When the owner of our flying camera scratches a front glass, he should unscrew it by hand and fit a new one. Please design the ring that carries the glass. There are two in each aircraft, so 200,000 a year, plus spares.

Take z = 0 at the outside of the pod's housing. The fisheye module has a male M16 x 0.5 thread from a 17.4 mm shoulder at z = -2 up to +1.3. The housing leaves an opening of 17.7 mm round it, which the ring should cover. The glass is a dome, 16.72 mm across, with a straight edge 0.8 mm high; it is glued in and must sit clear above the thread's end. The module's front element ends at +3.1 and sees 10 degrees past its own plane. Keep the ring as low in that view as the glass allows, and let it throw no light back.

The thread is fine and must start easily by hand every time, and the glass needs a true seat. I turn the ring from 6061-T6 tube in one chucking, so thread and seat share an axis. A plastic thread of 0.5 mm pitch would soon strip or cross. With a sharp corner at its mouth this one would have no lead-in and could cross too, so a 45-degree chamfer opens the mouth at -2 to 16.4 mm, which is (16.4 - 16)/2 = 0.2 mm wider all round than the module's thread; (17.4 - 16.4)/2 = 0.5 mm of the skirt's end is left to stop on the shoulder.

A skirt of 17.4 mm reaches down through the housing's opening and stops on the module's shoulder at -2. Above it a flange of 20.5 mm covers the 17.7 mm opening and gives the fingers a plain rim 1.5 mm high to turn; its grip is to be tried.

The glass sits at 1.4, just above the thread's end, in a bore of 16.8 mm that is 0.8 deep, the height of its edge. The rim ends level with the top of that edge, at 2.2. There it leaves the lens atan(0.9/8.65) = 6 of its 10 degrees. Outside it is bevelled by 24 degrees, so it takes no more. Black anodising stops glare from the rim and takes the wear of handling.

The part in FreeCAD (millimetres):

```python
"""Lens ring. It carries the replaceable outer lens on a shoulder above the thread, and screws onto the fisheye's neck."""

import FreeCAD as App
import Part
from FreeCAD import Vector

LENS_RING_D = 20.5
LENS_RING_H = 2.2
LENS_RING_BEVEL = (1.6, 0.7)
LENS_NECK_D, LENS_SKIRT, GLASS_D, GLASS_SEAT = 17.4, 2, 16.8, 1.4
LENS_THREAD = 16
LENS_MOUTH_D = 16.4  # a 45-degree lead-in, so that the fine thread starts by hand

points = [(LENS_THREAD / 2, (LENS_MOUTH_D - LENS_THREAD) / 2 - LENS_SKIRT), (LENS_MOUTH_D / 2, -LENS_SKIRT), (LENS_NECK_D / 2, -LENS_SKIRT), (LENS_NECK_D / 2, 0), (LENS_RING_D / 2, 0),
          (LENS_RING_D / 2, LENS_RING_H - LENS_RING_BEVEL[1]), (LENS_RING_D / 2 - LENS_RING_BEVEL[0], LENS_RING_H),
          (GLASS_D / 2, LENS_RING_H), (GLASS_D / 2, GLASS_SEAT), (LENS_THREAD / 2, GLASS_SEAT)]
profile = Part.Face(Part.makePolygon([Vector(x, 0, z) for x, z in points + points[:1]]))
ring = profile.revolve(Vector(0, 0, 0), Vector(0, 0, 1), 360)

result = ring
Part.show(result)
```
